The hand's roll drive needs its small gear. Distances run forward from the motor's front face.

It meshes with a 54-tooth gear, module 0.8, 20°, whose face lies from 10 to 18 mm, at 28.8 mm centres. That gear's 38 mm hub follows from 18 to 26. Two drawn-cup needle bearings without inner rings, 8 x 12 x 10, sit at 26 to 36 and 42 to 52. The motor's 6 mm shaft ends at 20.8 and has a 2 mm key from 7.5 to 17.5 that stands 0.8 proud. The motor's bracket fills the first 8 mm.

The shaft's own bearings mustn't take any tooth load. Worst torque here is 4.6 N m, when the brake slips, in both directions. Greased, inside a closed box. One per robot, 60 a year.

Centres of 28.8 mm with 54 teeth leave 18 teeth for the pinion. At 4.6 N m the teeth carry 4.6 / 0.0072 = 640 N, about 320 MPa at the root over 8 mm of face. That, and needles running straight on the journal, calls for case-hardened 16MnCr5. The blank is turned and hobbed, its keyway is spark-eroded, because it ends blind at 18 mm where a slotting tool couldn't run out, and then it is hardened. The journal is ground to 8 h5, 7.994 to 8.000 mm, as the needles need; 7.98 mm would be 0.014 mm too thin.

The gear overhangs the first bearing's middle by 17 mm, which bends the journal to about 230 MPa. So pinion and journal are one piece, with no joint at that spot.

The bore is 6.2 mm for the 6 mm shaft. That play leaves the tooth load to the needles, but one key can't pass torque alone. It bears about 3.45 mm off the axis, and so also pushes the shaft sideways with up to 4.6 / 0.00345 = 1330 N, until the shaft gives 0.1 mm and meets the bore. The part therefore loads the motor's bearings, which it mustn't, and can't be made like this. A second key opposite the first would balance that push, but would still drag the shaft along as the journal bends, by about 0.05 mm at the key under the full tooth load.

No change to the pinion alone cures this, because bracket and shaft leave no room for a coupling. A cross-slide (Oldham) coupling could take the place of key and bore: a slotted 12 mm boss behind the teeth, a steel disc with crossed tongues, and a hub on the motor's shaft. It passes the torque and slides both ways, so only its friction is left to push the shaft sideways. But motor and bracket would have to go back by about 22 mm, with the bracket's screw holes in the box.

That friction isn't small. The two halves of a tongue would bear about 7.54 mm apart, with 4.6 / 0.00754 = 610 N each. Greased, at a friction of 0.1, each tongue would resist sliding with 2 x 61 = 122 N. The two, at right angles, would push the shaft sideways with up to 170 N when the brake slips. Whether the shaft may take that is a question for the motor's maker.

So the lead engineer has to decide, with the maker's answer in hand, whether the drive gets this coupling and its new mounting or another way to turn the pinion. Until then the pinion mustn't be made.

The keyway leaves 2.0 mm under the tooth roots. The teeth start at 8.3, clear of the bracket, and an 11.5 mm collar stops 0.3 short of the first bearing.

The model, in build123d:

```python
"""Roll pinion."""

import math
from functools import cache
from build123d import *

def polar(radius, angle, centre=(0, 0)):
    return centre[0] + radius * math.cos(math.radians(angle)), centre[1] + radius * math.sin(math.radians(angle))


LEAD = 0.5  # lead-in chamfer of bores and spigots
JOURNAL_FIT = 0.003  # taken off the journal's 8 mm: the middle of h5
GEAR_MODULE = 0.8
PINION_TEETH = 18
GEAR_X = (28, 36)
BACKLASH = 0.06
NEEDLE, NEEDLES_X = (8, 12, 10), (44, 60)  # two HK0810 carry the pinion: bore, outside, width
PINION_X, PINION_BORE, PINION_KEY = (26.3, 39, 43.7), 6.2, 2  # its back, its bore's bottom, its shoulder
CENTRE, CUT, ADD = ((0, 0),), Mode.SUBTRACT, Mode.ADD


def outline(*corners):
    """A polygon; a corner's third number is its radius."""
    with BuildSketch() as sketch:
        Polygon(*[c[:2] for c in corners], align=None)
        for x, y, radius in [c for c in corners if len(c) > 2]:
            fillet(sketch.vertices().sort_by_distance((x, y, 0))[0], radius)
    return sketch.sketch


def oblong(x0, x1, y0, y1, radius=0):
    return outline(*[(x, y, radius) if radius else (x, y) for x, y in ((x0, y0), (x1, y0), (x1, y1), (x0, y1))])


def slab(sketch, z0, z1, on=Plane.XY, mode=ADD):
    extrude(on.offset(min(z0, z1)) * sketch, amount=abs(z1 - z0), dir=on.z_dir, mode=mode)


def block(x0, x1, y0, y1, z0, z1, radius=0, on=Plane.XY, mode=ADD):
    slab(oblong(x0, x1, y0, y1, radius), z0, z1, on, mode)


def rod(d, z0, z1, at=CENTRE, on=Plane.XY, mode=ADD):
    with Locations(*[on.location * Pos(x, y, (z0 + z1) / 2) for x, y in at]):
        Cylinder(d / 2, abs(z1 - z0), mode=mode)


def hole(d, z0, z1, at=CENTRE, on=Plane.XY):
    rod(d, z0, z1, at, on, CUT)


def turn(*corners, at=CENTRE, on=Plane.XY, mode=ADD):
    """A profile of (diameter, z) revolved; a corner's third number is its chamfer."""
    points = []
    for before, corner, after in zip(corners[-1:] + corners[:-1], corners, corners[1:] + corners[:1]):
        here = Vector(corner[0] / 2, corner[1])
        points += [here + (Vector(o[0] / 2, o[1]) - here).normalized() * corner[2] for o in (before, after)] if len(corner) > 2 else [here]
    profile = outline(*[(p.X, p.Y) for p in points])
    for x, y in at:
        place = on.location * Pos(x, y)
        revolve(place * Plane.XZ.location * profile, Axis(place.position, on.z_dir), mode=mode)


def gear_outline(teeth):
    """Involute teeth, 20 degrees, with a tooth on +x."""
    pitch, pressure = GEAR_MODULE * teeth / 2, math.radians(20)
    base, tip, root = pitch * math.cos(pressure), pitch + GEAR_MODULE, pitch - 1.25 * GEAR_MODULE

    def half(radius):
        angle = math.acos(min(base / radius, 1))
        return math.degrees((math.pi * GEAR_MODULE / 2 - BACKLASH) / (2 * pitch) + math.tan(pressure) - pressure - math.tan(angle) + angle)

    start = max(base, root)
    flank = (start, (start + tip) / 2, tip)
    with BuildSketch() as sketch:
        with BuildLine():
            for middle in [360 * k / teeth for k in range(teeth)]:
                for side in (-1, 1):
                    ThreePointArc(*[polar(r, middle + side * half(r)) for r in flank])
                    if root < base:
                        Line(polar(root, middle + side * half(base)), polar(base, middle + side * half(base)))
                Line(polar(tip, middle - half(tip)), polar(tip, middle + half(tip)))
                Line(polar(root, middle + half(start)), polar(root, middle + 360 / teeth - half(start)))
        make_face()
    return sketch.sketch


@cache
def make_roll_pinion():
    """Runs on its own journal. Not to be made yet: the motor's shaft has play in the bore, but its one key also pushes it sideways.

    z runs forward, and the motor's front face lies at z = 18.
    """
    back, bottom, shoulder = PINION_X
    journal, end = NEEDLE[0] - JOURNAL_FIT, NEEDLES_X[1] + NEEDLE[2]
    with BuildPart() as pinion:
        slab(gear_outline(PINION_TEETH), back, GEAR_X[1])
        turn((0, GEAR_X[1]), (11.5, GEAR_X[1]), (11.5, shoulder), (journal, shoulder), (journal, end, LEAD), (0, end))
        hole(PINION_BORE, back, bottom)
        block(0, PINION_BORE / 2 + 1, -PINION_KEY / 2, PINION_KEY / 2, back, GEAR_X[1], mode=CUT)
    return pinion.part


result = make_roll_pinion()
```
